- Closes the top of a valve's pilot housing for good: keeps two hand-override pins captive and seals an air groove.
- Datum: x from the valve's middle, z from its sole, y rearward.
- Housing: PBT-GF30, 10.3 mm wide, flat top at z 22.5 from a step at y 76 to the rear at y 107. The valve's top is at z 23.5.
- Locating pocket in that top: x −2 to 3.6, y 85.6 to 92.9, 1.8 mm deep.
- Air groove: 1.1 mm wide, x −4.25 to −3.15, y 76.9 to 97.7.
- Pins at y 82 and 96.5: 3.2 mm across, ends at z 23.5, with a 4.55 mm shoulder whose top is at z 22.5. They must slide freely.
- Upward air load at 7 bar: 12 N from each pin and 16 N from the groove, 40 N in all; three times that at proof pressure.
- 140,000 a year, −5 to 50 °C.

A permanent, airtight joint to a PBT-GF30 housing is best welded, and that asks for a lid of the same plastic. It is injection moulded. Its flat underside has no rib for ultrasonic welding to melt, so a laser welds it from above: the lid needs a grade that lets the beam through, and the housing one that absorbs it. Ordinary black in the lid would block the beam.

The plate is 1 mm thick, which fills the height between the housing and the valve's top. The pins then end flush with its surface, and a hand brushing over the valve does not press them.

Each pin passes a 3.4 mm hole with 0.1 mm of play all round. The 4.55 mm shoulder still catches 0.57 mm of lid round most of its edge, so air cannot push the pin out.

That small play means the lid must not shift during welding. A key 0.6 mm deep underneath fits the housing's pocket with 0.03 mm of play a side, less than the pins have. The key sits off-centre, clear of the air groove, which the flat underside covers.

The lid's front edge lies at y 76.1, 0.1 mm behind the housing's step. With no gap there, a lid a few hundredths of a millimetre too long ahead of its key would ride on the step and not lie flat for the weld. The key's play can use up 0.03 mm of the gap, which leaves 0.07 mm for such an error. In front of the groove there is still 0.8 mm of lid.

The long upper edges have a 0.25 mm chamfer and the rear edge is rounded.

The model, in CadQuery:

```python
"""Head lid."""

import cadquery as cq

DEPTH = 107
PILOT_YS = (82, 96.5)
VALVE_W = 10.3
VALVE_H = 23.5
HEAD_Y = 74.5
LID_Z = 22.5
LID_Y = 76.1  # front edge, 0.1 mm clear of the housing's step


def lid_key(play=0):
    return (
        cq.Workplane("XY", origin=(-2 + play, 85.6 + play, LID_Z - 0.6))
        .box(5.6 - 2 * play, 7.3 - 2 * play, 0.6, centered=False)
        .edges("|Z")
        .fillet(0.8)
    )


lid = (
    cq.Workplane("XY", origin=(0, LID_Y, LID_Z))
    .box(VALVE_W, DEPTH - LID_Y, VALVE_H - LID_Z, centered=(True, False, False))
    .faces(">Z")
    .edges("|Y")
    .chamfer(0.25)
)

valve = (
    cq.Workplane("XY", origin=(0, HEAD_Y - 5, 0))
    .box(12, DEPTH + 0.6 - (HEAD_Y - 5), VALVE_H, centered=(True, False, False))
    .edges("|X")
    .fillet(2)
)
lid = lid.intersect(valve)  # rounds its rear edge

lid = lid.union(lid_key(0.03))

pilots = (
    cq.Workplane("XY", origin=(0, 0, LID_Z))
    .pushPoints([(0, y) for y in PILOT_YS])
    .circle(3.4 / 2)
    .extrude(VALVE_H - LID_Z)
)
lid = lid.cut(pilots)

result = lid
```
